Design the neck between a gearbox's steel housing and its motor plate; it also carries the input bearing. z = 0 is the housing's rear face, positive into the housing.

- Housing: 52 mm bore; four M3 threads, 6.5 mm deep, on a 62 mm circle, on the diagonals. The joint must hold grease. A turning carrier begins at z 6.5.
- Bearing: 37 mm outside, z −9 to 0, fitted from the rear with its hub. A wave washer, 36.5 mm outside and 31 mm inside, presses on its front face in a 1 mm gap.
- Motor plate: lies on the rear at z −11, with a 43 mm hole and four M4 screws on a 52 mm circle, on the axes, reaching 6 mm in.
- A 35 mm clamp turns behind z −14; its screw head sweeps 41 mm behind z −15.2.

The neck passes on 16.7 Nm of motor reaction. Keep within 70 mm diameter and keep it light. 3,000 a year.

Only 16.7 Nm passes through, about 135 N at each M3 screw, so aluminium 6061-T6 is enough and saves mass. It is turned from bar and anodised.

The sun's position depends on the bearing seat being true to the spigot. Both are turned in one chucking, together with the face that meets the housing. The spigot is 51.99 mm across and 4.6 mm long, which leaves 1.9 mm to the carrier. Its groove, 49.7 mm in diameter, squeezes a 1.5 mm O-ring by 23 %.

A lip with a 33 mm opening backs the wave washer. A groove behind the bearing takes a standard retaining ring, so the bearing can move forward against the spring but not back.

The M3 heads sit in counterbores 3.5 mm deep, below the face that the motor plate covers. M3 × 12 screws then reach 4.5 mm into the steel. A 42.97 mm boss, 3 mm long, centres the plate and clears the clamp's screw head by 1.2 mm.

The model, in CadQuery:

```python
"""Input flange. The neck, which carries the input bearing; z = 0 on the face against the housing."""

from math import radians, tan
import cadquery as cq

BODY_D = 70
NECK_L = 11
SCREWS, DIAGONAL = 4, 45  # holes on each bolt circle; all but the adapter's screws lie on the diagonals
EDGE = 0.4
SEAM = 0.2
ADAPTER_THREAD = (4, 0.7, 7.5)
COUNTERSINK = 0.2
SPIGOT_SLIP = 0.01
SLIP = 0.03
REAR_SEAT_D = 52
IN_SEAT_D = 37
IN_BEARING_W = 9
FLANGE_CLIP = (39, 1.5, 3.6, 5.5)  # DIN 472 37
CLIP_PLAY = 0.1  # on the side that bears no load
SPIGOT_D, SPIGOT_L, LIP_D, BOSS_D, BOSS_L = REAR_SEAT_D - SPIGOT_SLIP, 4.6, 33, 43, 3
O_GROOVE_D = 49.7
O_GROOVE_W = 2
O_GROOVE_Z = 2.3
WAVE_GAP = 1
FLANGE_CIRCLE, FLANGE_HOLE, FLANGE_CBORE, FLANGE_CBORE_L = 62, 3.4, 6, 3.5
ADAPTER_CIRCLE = 52
FLANGE_GROOVE = (FLANGE_CLIP[0], -IN_BEARING_W - FLANGE_CLIP[1], FLANGE_CLIP[1] + CLIP_PLAY)
O_GROOVE = (O_GROOVE_D, O_GROOVE_Z - O_GROOVE_W / 2, O_GROOVE_W)


def band(d, z, width, other_d):
    """A groove or plain ring between two diameters."""
    return (
        cq.Workplane("XY", origin=(0, 0, z))
        .circle(max(d, other_d) / 2)
        .circle(min(d, other_d) / 2)
        .extrude(width)
    )


def drill_depth(thread):
    return thread[2] + 3 * thread[1]


def tapped_hole(thread):
    """A blind, countersunk, tapped hole, down from z = 0."""
    d, pitch, depth = thread
    drill_r = (d - pitch) / 2
    drilled = drill_depth(thread)
    return (
        cq.Workplane("XZ")
        .polyline([
            (0, 0),
            (d / 2 + COUNTERSINK, 0),
            (d / 2, -COUNTERSINK),
            (d / 2, -depth),
            (drill_r, -depth),
            (drill_r, -drilled),
            (0, -drilled - drill_r * tan(radians(20))),  # 140 degree point
        ])
        .close()
        .revolve(360, (0, 0, 0), (0, 1, 0))
    )


flange = (
    cq.Workplane("XY")
    .circle(BODY_D / 2).extrude(-NECK_L)
    .faces("<Z").edges().chamfer(EDGE)
    .faces(">Z").edges().chamfer(SEAM)
    .faces("<Z").workplane().circle((BOSS_D - SLIP) / 2).extrude(BOSS_L)
    .faces(">Z").workplane().circle(SPIGOT_D / 2).extrude(SPIGOT_L)
    .faces(">Z").workplane().hole(LIP_D)
    .faces("<Z").workplane().hole(IN_SEAT_D, BOSS_L + NECK_L + WAVE_GAP)
    .faces("<Z or >Z").edges().chamfer(EDGE)
    .cut(band(*FLANGE_GROOVE, IN_SEAT_D))
    .cut(band(*O_GROOVE, SPIGOT_D))
)

neck_face = cq.Workplane("YX", origin=(0, 0, -NECK_L))
flange = (
    flange.copyWorkplane(neck_face)
    .polarArray(FLANGE_CIRCLE / 2, DIAGONAL, 360, SCREWS)
    .cboreHole(FLANGE_HOLE, FLANGE_CBORE, FLANGE_CBORE_L)
)
adapter_holes = (
    neck_face
    .polarArray(ADAPTER_CIRCLE / 2, 0, 360, SCREWS)
    .eachpoint(tapped_hole(ADAPTER_THREAD).val().moved, useLocalCoordinates=True)
)
for hole in adapter_holes.vals():
    flange = flange.cut(cq.Workplane(obj=hole))

result = flange
```
